- Vessel of a stainless table teapot: holds the tea, keeps the leaves in and carries every other piece. 100,000 a year.
- Heights are from the table, radii from the pot's axis.
- Capacity: at least 0.55 litre when filled to 84 mm.
- Spout: its flange covers a wall area 41 mm wide, from 15 to 76 mm high, and fits a 50 mm radius that curves inward above 66 mm on a 75 mm arc. Its outlet is about 100 mm². Pieces over 5 mm across must not enter it, and the passage must not throttle it.
- Handle, opposite the spout: feet at 27 to 38 mm and 81 to 92 mm, on the same profile. Lift of 30 N.
- Hinge foot above the handle, at 92 to 100 mm: fits a 13 mm arc from 94 to 97 mm.
- Lid: rests on a rim at 104 mm; its edge is 75.6 mm inside and reaches 1.2 mm down.
- Mouth at least 65 mm. Boiling water, hot washing.

The vessel must hold boiling tea without a seam, so I draw it from one disc of 0.6 mm stainless 304. A cup 100 mm wide and 114 mm deep, with trim, needs a disc of about 230 mm. That ratio of 2.3 is too much for one draw, so it takes three, with an anneal. The 8 mm bottom corner is easy on the sheet.

The shoulder and neck are spun in afterwards, because a drawn cup must come off its punch. The neck is 74 mm outside, which leaves the lid's edge 0.8 mm play all round, and 72.8 mm inside. Its straight part is about 1.5 mm high, enough for the 1.2 mm lap.

The strainer is 19 holes of 4 mm at 5.6 mm pitch: 239 mm², over twice the spout's outlet. They are parallel, so they are drilled from one side. The floor is raised 1 mm inside a standing ring, so a slightly uneven middle can't rock the pot. Filled to 84 mm it holds 0.63 litre.

The model, in CadQuery:

```python
"""Body."""

from math import atan2, cos, degrees, dist, radians, sin, sqrt, tan
import cadquery as cq

WALL = 0.6
BODY_R, RIM_Z, HEEL_R = 50, 104, 8
SHOULDER_Z, SHOULDER_R, SHOULDER_ANGLE = 66, 75, 22
TURN_IN_R, TURN_IN_ANGLE = 13, 35
NECK_R, NECK_BLEND = 37, 1.2
RECESS_R, RECESS_RAMP, RECESS_DEPTH = 32, 4, 1  # the pot stands on a ring
STRAINER_Z, STRAINER_D, STRAINER_PITCH = 47, 4, 5.6  # 19 holes behind the spout


def on_arc(centre, radius, angle):
    """The point of an arc at an angle in degrees."""
    return (centre[0] + radius * cos(radians(angle)), centre[1] + radius * sin(radians(angle)))


def strainer_holes():
    """Centres (y, z) on a hexagonal grid."""
    return [(i * STRAINER_PITCH * sqrt(3) / 2, STRAINER_Z + (j + i / 2) * STRAINER_PITCH)
            for i in range(-2, 3) for j in range(-2, 3) if abs(i + j) <= 2]


def body_arcs():
    """The outside's arcs from floor to neck: centre, radius (hollow ones negative), outward angles."""
    ramp = degrees(atan2(RECESS_DEPTH, RECESS_RAMP))
    ramp_blend = HEEL_R * tan(radians(ramp / 2))
    lean = SHOULDER_ANGLE + TURN_IN_ANGLE

    shoulder = (BODY_R - SHOULDER_R, SHOULDER_Z)
    turn_in = on_arc(shoulder, SHOULDER_R - TURN_IN_R, SHOULDER_ANGLE)
    x, z = on_arc(turn_in, TURN_IN_R, lean)
    neck_z = z + (x - NECK_R) / tan(radians(lean))
    neck = (NECK_R + NECK_BLEND, neck_z + NECK_BLEND * tan(radians(lean / 2)))

    return [
        ((RECESS_R - ramp_blend, RECESS_DEPTH - HEEL_R), -HEEL_R, -90, -90 - ramp),
        ((RECESS_R + RECESS_RAMP + ramp_blend, HEEL_R), HEEL_R, -90 - ramp, -90),
        ((BODY_R - HEEL_R, HEEL_R), HEEL_R, -90, 0),
        (shoulder, SHOULDER_R, 0, SHOULDER_ANGLE),
        (turn_in, TURN_IN_R, SHOULDER_ANGLE, lean),
        (neck, -NECK_BLEND, lean, 0),
    ]


def round_solid(inset):
    """The filled body, its outside moved inward by inset, up to the rim."""
    here = (0, RECESS_DEPTH + inset)
    section = cq.Workplane("YZ").moveTo(*here)
    for centre, radius, first, last in body_arcs():
        start, middle, end = (on_arc(centre, radius - inset, angle)
                              for angle in (first, (first + last) / 2, last))
        if dist(here, start) > 1e-6:  # the shoulder runs straight into the turn-in
            section = section.lineTo(*start)
        section = section.threePointArc(middle, end)
        here = end
    return (
        section.lineTo(NECK_R - inset, RIM_Z)
        .lineTo(0, RIM_Z)
        .close()
        .revolve(360, (0, 0, 0), (0, 1, 0))
    )


strainer = (
    cq.Workplane("YZ")
    .pushPoints(strainer_holes())
    .circle(STRAINER_D / 2)
    .extrude(-BODY_R - 1)
)

result = round_solid(0).cut(round_solid(WALL)).cut(strainer)
```
